A satellite antenna of 55 g stands on a thin mast above the aircraft's top cover, away from the power leads. Design the foot that joins mast and cover.

The datum is the cover's roof, which is nylon and 3 mm thick. It has an 8 mm hole on the mast's axis and three 3.4 mm holes for M3 screws on a 22 mm circle round it. The screws come from inside, 8 mm long. The mast is a 12 × 1 mm aluminium tube, bonded in; its lower end stands 3 mm above the roof and its top 104 mm above. The antenna's 4 mm cable runs down the mast and into the cover, through a rubber bush that needs a 9 mm bore, 3 mm deep.

Assume someone knocks the antenna with 30 N. Rain runs down the mast. 30 a year.

A knock of 30 N at 104 mm puts 3.1 N m on a thin nylon roof, so the foot must spread it. Its flange is 30 mm across and 5 mm thick, with three M3 threads from below. The 8 mm screws pass the roof and fill the 5 mm of thread, and nothing stands out on top.

Above the flange a 16 mm neck rises to 20 mm. Its bore is 12.1 mm, which leaves a thin, even gap for the adhesive. The mast enters 17 mm, for a bond of about 640 mm².

The bore stops 3 mm above the roof and goes on at 9 mm. This step carries the mast at the right height while the adhesive sets, and holds the cable's rubber bush under it.

Everything but the screw holes is round, so it is turned from 6061-T6 bar. The threads are drilled and tapped in a jig, and it is anodised against the rain.

The model, in CadQuery:

```python
"""Mast foot."""

import cadquery as cq

MAST_PCD = 22
MAST_D = 12
MAST_SEAT = 3

# flange and socket
result = (
    cq.Workplane("XY")
    .circle(30 / 2)
    .extrude(5)
    .edges()
    .chamfer(0.5)
    .faces(">Z")
    .workplane()
    .circle(16 / 2)
    .extrude(20 - 5)
    .faces(">Z")
    .workplane()
    .hole(MAST_D + 0.1, 20 - MAST_SEAT)
    .faces(">Z")
    .edges()
    .chamfer(0.5)
    .faces(">Z")
    .workplane()
    .hole(9)
)

# M3 holes in the flange
result = (
    result.copyWorkplane(cq.Workplane("XY", origin=(0, 0, 5)))
    .polarArray(MAST_PCD / 2, 45, 360, 3)
    .hole(3)
)
```
